An emergency stop button has to sit on each front corner of a mobile robot, easy to slap but safe from door frames; 150 seats are needed a year. The corner belongs to a 2 mm sheet door bent to a 40 mm outside radius; from the sharp corner that its faces would form, the door is cut away for 48 mm both ways over a height of 69 mm, and two M4 nuts sit 62 mm back along the side face, 25 mm above and below the middle. The button fits a 22 mm panel hole, has a 40 mm head that stands 31 mm off its panel and a contact block behind, takes blows of about 100 N, and faces dust and paint spray.

The button should face diagonally outward yet stay behind the corner's curve. Its seat is therefore sunk 34 mm from the door's round, so the 31 mm head ends 3 mm inside it at its middle, and still 1.3 mm inside at its rounded edge, where the curve falls away. A 2 mm rim follows the curve outside the door, and its strips above and below the opening meet a door frame first.

That is a curved rim, a slanted box and a cross hole in one piece, at 150 a year. Nylon powder printing makes it without a mould and without draft.

The seat is 58 mm wide and 62 mm high, leaving 9 mm beside the head for fingers to twist it free. Walls and floor are 3 mm. The box is 68 mm high and passes the 69 mm cut-out, while the 78 mm rim covers its edge. Two M4 screws through the rim hold it from outside.

The background of an emergency stop must be yellow (IEC 60204-1), and a piece left black all over would miss that on every side of the head. The floor and walls of the seat are therefore primed and painted yellow before the button goes in. The rim is masked and stays black, so door frames rub on bare nylon and not on paint. That adds masking and spraying to each of the 150 pieces a year.

The part in CadQuery (millimetres):

```python
"""Stop pocket. Black corner piece with the sunk seat of a stop button; its rim takes the blow. The sharp corner of the cabinet is its origin."""

import math
import cadquery as cq

CORNER_R = 40
STOP_H = 78
STOP_W = 55
STOP_SEAT = (58, 62)
STOP_SUNK = 34
STOP_WALL = 3
STOP_RIM_T = 2
STOP_SCREW_Y = 62
STOP_SCREW_PITCH = 50
CLEARANCE = {3: 3.4, 4: 4.5, 5: 5.5, 6: 6.6, 8: 9, 10: 11}

STOP_SCREWS = [(STOP_SCREW_Y, s * STOP_SCREW_PITCH / 2) for s in (-1, 1)]
STOP_FLOOR = CORNER_R * (math.sqrt(2) - 1) + STOP_SUNK  # from the sharp corner along its diagonal

t, back = STOP_RIM_T, STOP_SCREW_Y + 9
diagonal = cq.Plane(origin=(0, 0, 0), xDir=(0, 0, 1), normal=(-1, 1, 0))
(width, height), walls = STOP_SEAT, 2 * STOP_WALL
LOW = (True, True, False)

rim = (
    cq.Workplane("XY", origin=(0, 0, -STOP_H / 2))
    .moveTo(-STOP_W, -t)
    .lineTo(-CORNER_R, -t)
    .tangentArcPoint((t, CORNER_R), relative=False)
    .lineTo(t, back)
    .lineTo(0, back)
    .lineTo(0, CORNER_R)
    .tangentArcPoint((-CORNER_R, 0), relative=False)
    .lineTo(-STOP_W, 0)
    .close()
    .extrude(STOP_H)
)

# the seat, whose floor and walls are painted yellow
seat = cq.Workplane(diagonal).box(height, width, STOP_FLOOR, centered=LOW)
# IEC 60947-5-1 22 mm hole
button_hole = cq.Workplane(diagonal).circle(11.15).extrude(2 * STOP_FLOOR)
screw_holes = (
    cq.Workplane("YZ")
    .pushPoints(STOP_SCREWS)
    .circle(CLEARANCE[4] / 2)
    .extrude(2 * t, both=True)
)

pocket = (
    cq.Workplane("XY")
    .moveTo(-back, -t / 2)
    .lineTo(-CORNER_R, -t / 2)
    .tangentArcPoint((t / 2, CORNER_R), relative=False)
    .lineTo(t / 2, back)
    .lineTo(-back, back)
    .close()
    .extrude(STOP_H, both=True)
    .intersect(
        cq.Workplane(diagonal).box(height + walls, width + walls, STOP_FLOOR + STOP_WALL, centered=LOW)
    )
    .union(rim)
    .cut(seat)
    .cut(button_hole)
    .cut(screw_holes)
)

result = pocket
```
